Leads in a walking-assist robot pass from deck to deck through laser-cut openings, whose edges would chafe them. Each opening needs a liner that also anchors the bundle.

- Opening: 96 x 26 mm with fully round ends, in an 8 mm aluminium plate.
- Fitted by hand from above, without tools or loose fasteners, and held against a tug on the leads.
- Passes leads of up to 6 mm diameter in two rows.
- Takes cable ties up to 4.8 mm wide, at several places along one long side.
- Indoor use, no heat.
- 15 a year.

The liner has to snap in, line the edge and hold ties, all in one small piece. At 15 a year I print it in PA12, which bends enough for a snap.

The body is 0.2 mm smaller than the opening all round, with a 1.5 mm wall, so 22.6 mm of width stays free for the leads. A lip 2 mm wider than the opening rests on the plate. Below the plate, each long wall has a barb 20 mm long and 0.8 mm proud. It catches 0.6 mm of plate edge, with 0.2 mm of play in height. I put the barbs on the long walls because those flex inward, while the round ends are stiff.

A rib stands on the lip along one side and reaches 10 mm above the plate. Its five slots, 6 x 3 mm and 12 mm apart, take the ties, so a tug goes into the rib and not into a plug.

The model, in CadQuery:

```python
"""Deck grommet."""

import cadquery as cq

DECK_T = (10, 8, 8, 8, 8)
SLOT_L = 96
SLOT_W = 26
LINER_WALL, LINER_PLAY, LINER_LIP, LINER_BARB, BARB_L = 1.5, 0.2, 2, 0.8, 20  # the liner's wall, its play, the lip's overhang, the barbs' depth and length
RIB_H, TIE_SLOT, TIE_STEP = 10, (6, 3), 12
t = DECK_T[1]
length = SLOT_L

outside, below = SLOT_W / 2 - LINER_PLAY, -t - LINER_PLAY
inside, foot = outside - LINER_WALL, below - 3 * LINER_BARB

liner = cq.Workplane("XY").slot2D(length + 2 * LINER_LIP, SLOT_W + 2 * LINER_LIP).extrude(LINER_WALL)
liner = liner.union(cq.Workplane("XY").slot2D(length - SLOT_W + 2 * outside, 2 * outside).extrude(foot))
liner = liner.cut(cq.Workplane("XY").slot2D(length - SLOT_W + 2 * inside, 2 * inside).extrude(-foot, both=True))

barbs = (
    cq.Workplane("YZ")
    .polyline([(outside, below), (outside, foot), (outside + LINER_BARB, below)])  # barbs on the long walls
    .close()
    .extrude(BARB_L / 2, both=True)
    .mirror("XZ", union=True)
)

rib = (
    cq.Workplane("XZ")
    .workplane(offset=inside)
    .center(0, RIB_H / 2)
    .rect(length - SLOT_W - 4, RIB_H)
    .extrude(LINER_LIP)
    .edges("|Y and >Z")
    .fillet(3)
)
ties = (
    cq.Workplane("XZ")
    .workplane(offset=inside)
    .center(0, RIB_H / 2)
    .rarray(TIE_STEP, 1, (length - SLOT_W - 4) // TIE_STEP, 1)
    .rect(*TIE_SLOT)
    .extrude(LINER_LIP)
)

result = liner.union(barbs).union(rib.cut(ties))
```
